A tea cart's cabinet has sides that fall open. Above each opening a rail ties the front leg to the rear one, carries the edge of the top and stops the side when it is swung shut.

Positions are from the cart's centreline (y) and the top's underside (z).
- Leg faces are 596 mm apart; each leg covers y 170 to 200.
- The top is a 15 mm board, to be held down firmly along this rail.
- The shut side is 15 mm thick, from y 179.5 to 194.5, with its upper edge at z −20. It must come to rest upright and not pass inward.
- Pots go in and out below, so nothing may hang lower than z −30.
- Load: half of a 5 kg tray with 5 kg on it, about 50 N at mid-span, and the knock of the side closing.

Needed: 240 a year.

The rail has to sit above the shut side and also reach down behind it. A mahogany bar 24 mm wide and 18 high does the first and leaves 2 mm over the side's edge. A lip 8.5 mm wide hangs 6 mm lower along the inner edge. Its outer face is at y 179.5, so the side closes flat against it with 4 mm of overlap along the whole length.

At mid-span, 50 N × 596/4 gives 7.5 Nm, which stays under 10 MPa even where a screw hole weakens the bar.

Each end takes two 6 mm dowels, 11 mm apart, so the rail can't twist when the side strikes its lip. Three countersunk holes for 3.5 mm screws go up through the bar into the top. They stand outboard of the lip, where a driver reaches them. The section is the same from end to end, so it is routed from a planed board.

The part in FreeCAD (millimetres):

```python
"""Top rail, drawn with y = 0 at its inner face, 171 mm from the cart's centreline, and z = 0 at the top's underside."""

import FreeCAD as App
import Part
from FreeCAD import Vector

GLUE = 0.1
LEG = 30
LEG_X = 313
BAY_X = LEG_X - LEG / 2
TOP_Z = 703
FLOOR_Y = 177
TOP_RAIL_Y, TOP_RAIL_W, TOP_RAIL_H = 171, 24, 18
TOP_SCREW_X, TOP_SCREW_Y = (-240, 0, 240), 186
DOWEL, DOWEL_L, DOWEL_IN = 6, 30, 12
TOP_DOWELS = [(y, TOP_Z - TOP_RAIL_H / 2) for y in (178, 189)]  # (y, z)
FLAP_GAP = 1
HINGE_T = 2
HINGE_Y = FLOOR_Y + FLAP_GAP / 2
STOP_W, STOP_H = HINGE_Y + HINGE_T - TOP_RAIL_Y, 6  # the top rail's lip, which the flap shuts against
TOP_SCREW = (3.5, 30)


def end_bores(*places):
    """Dowel holes at (y, z) in both ends of what spans between the front and rear legs."""
    return [
        Part.makeCylinder(
            (DOWEL + GLUE) / 2, DOWEL_L - DOWEL_IN + 1, Vector(side * BAY_X, y, z), Vector(-side, 0, 0)
        )
        for side in (-1, 1)
        for y, z in places
    ]


low = -TOP_RAIL_H - STOP_H
profile = [(0, 0), (0, low), (STOP_W, low), (STOP_W, -TOP_RAIL_H), (TOP_RAIL_W, -TOP_RAIL_H), (TOP_RAIL_W, 0), (0, 0)]
outline = Part.makePolygon([Vector(-BAY_X, y, z) for y, z in profile])
piece = Part.Face(outline).extrude(Vector(2 * BAY_X, 0, 0))
piece = piece.cut(end_bores(*[(y - TOP_RAIL_Y, z - TOP_Z) for y, z in TOP_DOWELS]))

# screw holes, countersunk from below
up = Vector(0, 0, 1)
for x in TOP_SCREW_X:
    pos = Vector(x, TOP_SCREW_Y - TOP_RAIL_Y, -TOP_RAIL_H)
    piece = piece.cut(Part.makeCylinder((TOP_SCREW[0] + 0.4) / 2, TOP_RAIL_H, pos, up))
    piece = piece.cut(Part.makeCone(TOP_SCREW[0], 0, TOP_SCREW[0], pos, up))

result = piece
Part.show(result)
```
